A toy's drive block needs its left side closed, and that side is also a face to build on. Measure x outward from the joint with the block's body, y from the front, z from the underside, in mm.

- Body: 84 × 36 outline; a tongue 1.2 high runs round it, 1.0 in from the outside. A cover inside it, with its face at x -1.1, shuts off the gears and the motor.
- Two posts end at x 3.3, at (y, z) 16, 4.4 and 66, 26.4. They take 2.2 mm screws with heads 4.2 × 1.8.
- A key 4.2 wide stands at y 1.0 to 2.3, z 18, up to x 4.9.
- A crank hub of 8 mm turns at (18, 18).
- Outer face at x 7.3. Rivets of 6.8 mm, with collars 8.8 wide and 2 deep, go in on a 12 mm grid from (6, 6) and catch 4 mm down. Pegs of 3.8 to 3.9 mm fit halfway between them.
- The hardest pull on one hole is 27 N.
- Yearly need: 20,000.

The rivets set the section: an outer wall 4 mm thick, with a hollow behind it where the barbs open. The posts end against that wall, so the screws clamp it directly. ABS, injection moulded, gives the wall, the rim and all the holes in one shot, and is tough enough for the rivets, whose split legs spring in as the barbs pass.

Of the 21 grid places, 18 become rivet holes, 7 mm with a 9.2 × 2 mm counterbore. The other three fall on the hub and the screws. The twelve peg holes are blind, 3 mm deep, so they let nothing in. The hub passes an 8.6 mm hole with about 0.3 mm all round.

Screw heads sink 2.2 mm, below the face, and still clamp 1.8 mm of wall. The rim is cut back 1.3 mm inside to lap the body's tongue, and a slot at the front takes the key with 0.1 mm a side. The slot also cuts 4.4 mm out of the front of the rivet hole at (6, 18), so a rivet there must be turned with its two barbs up and down. The front and rear outer edges are rounded to 5.9 mm.

CAD program (CadQuery, mm):

```python
"""Left cheek.

Here x runs across the block from its middle: the joint lies at x = -22.5 and the outer face at x = -29.8.
y and z are as in the brief. The part is built on +x and mirrored at the end.
"""

import math
import cadquery as cq

PITCH = 12
THICK = 6  # one layer
PLAY = 0.2  # between neighbours, and in the key's slot
EDGE = (PITCH - PLAY) / 2  # hole centre to edge
HOLE = 7
CBORE, CBORE_DEEP = 9.2, 2
SMALL = 4  # the holes between the rivet holes
LEAD_IN, SMALL_LEAD_IN = 0.2, 0.4
ROUND = 0.4  # outside edges
DRAFT = 0.6
CRANK_HUB = 8
BLOCK_X, CASE_X, BLOCK_H = 2.5 * PITCH - PLAY, 22.5, 3 * PITCH
BLOCK_L = 7 * PITCH
SOCKET_WALL = THICK - CBORE_DEEP
WALL = 2.2
LAP, LAP_IN = 1.2, 1.0  # the seam's tongue
KEY_WIDE, KEY_TO, KEY_Y = 4.2, 27.4, (1.0, 2.3)
CRANK_Y, CRANK_Z = 1.5 * PITCH, 1.5 * PITCH
SCREW_HOLE = 2.4
SCREW_WELL = 4.6
SCREW_SUNK = 2.2
CHEEK_SCREWS = [(16, 4.4), (66, 26.4)]
SLOPE = math.tan(math.radians(DRAFT))
CHEEK_IN = BLOCK_X - SOCKET_WALL


def wall_hole(diameter, deep, lead_in, through=0, slope=0):
    """A hole down from z = 0 with a lead-in; with through, the counterbore of a rivet hole that runs on so deep."""
    r = diameter / 2
    end = [(HOLE / 2, -deep), (HOLE / 2, -through), (0, -through)] if through else [(0, -deep)]
    profile = [*end[::-1], (r - deep * slope, -deep), (r, -lead_in), (r + 2 * lead_in, lead_in), (0, lead_in)]
    return cq.Workplane("XZ").polyline(profile).close().revolve(360, (0, 0), (0, 1))


def wall_socket():
    """A rivet hole through a wall of the block: the barbs catch behind the wall."""
    return wall_hole(CBORE, CBORE_DEEP, LEAD_IN, SOCKET_WALL + 0.3)


def across(x):
    """The plane across the block at x, with y and z as its own x and y."""
    return cq.Workplane("YZ", origin=(x, 0, 0))


def between(x, ys, zs, grow=0.0):
    """A rectangle across the block at x, between two pairs of coordinates."""
    return across(x).center(sum(ys) / 2, sum(zs) / 2).rect(ys[1] - ys[0] + 2 * grow, zs[1] - zs[0] + 2 * grow)


def room(ys, zs, floor, mouth):
    """A room along x that has its sizes at the floor and widens toward its mouth."""
    return between(mouth, ys, zs, abs(mouth - floor) * SLOPE).extrude(floor - mouth, taper=DRAFT)


def wall(ys, zs, root, tip):
    """A rib or block along x that has its sizes at the root."""
    return between(root, ys, zs).extrude(tip - root, taper=DRAFT)


def in_face(hole, places):
    """Copies of a hole that run in from the outer face."""
    return across(BLOCK_X).pushPoints(places).eachpoint(lambda place: hole.val().moved(place), True)


def grid(first, count):
    return [first + k * PITCH for k in range(count)]


def about(middle, size):
    return middle - size / 2, middle + size / 2


outline, taken = ((0, BLOCK_L), (0, BLOCK_H)), [(CRANK_Y, CRANK_Z), *CHEEK_SCREWS]
sockets = [(y, z) for y in grid(PITCH / 2, 7) for z in grid(PITCH / 2, 3) if min(math.dist((y, z), at) for at in taken) > PITCH / 2]
smalls = [(y, z) for y in grid(PITCH, 6) for z in grid(PITCH, 2)]

piece = wall(*outline, CASE_X, BLOCK_X).faces(">X").edges("|Z").fillet(EDGE)
piece = (
    piece.edges()
    .filter(lambda e: abs(e.Center().z - BLOCK_H / 2) > BLOCK_H / 2 - 1 and e.Center().x > CASE_X + 0.1)
    .fillet(ROUND)
)
piece = (
    piece
    .cut(room((WALL - 0.3, BLOCK_L - WALL + 0.3), (WALL - 0.3, BLOCK_H - WALL + 0.3), CHEEK_IN, CASE_X - 1))
    .cut(between(CASE_X, *outline, 0.05 - LAP_IN).extrude(LAP + 0.1))  # takes the case's tongue
    .cut(in_face(wall_hole(CRANK_HUB + 0.6, SOCKET_WALL, SMALL_LEAD_IN, slope=SLOPE), [(CRANK_Y, CRANK_Z)]))
    .cut(in_face(wall_socket(), sockets))
    .cut(in_face(wall_hole(SMALL, THICK / 2, SMALL_LEAD_IN), smalls))
    .cut(in_face(wall_hole(SCREW_WELL, SCREW_SUNK, LEAD_IN), CHEEK_SCREWS))
    .cut(across(BLOCK_X).pushPoints(CHEEK_SCREWS).circle(SCREW_HOLE / 2).extrude(-SOCKET_WALL))
)
# The window in which the case's key shows
piece = piece.cut(room((KEY_Y[0] - 0.05, PITCH / 2), about(CRANK_Z, KEY_WIDE + PLAY), BLOCK_X, CASE_X + LAP)).cut(
    cq.Workplane(origin=(KEY_TO - 1, 0, CRANK_Z)).box(THICK, THICK, KEY_WIDE + PLAY, centered=(False, True, True))
)

result = piece.mirror("YZ")
```
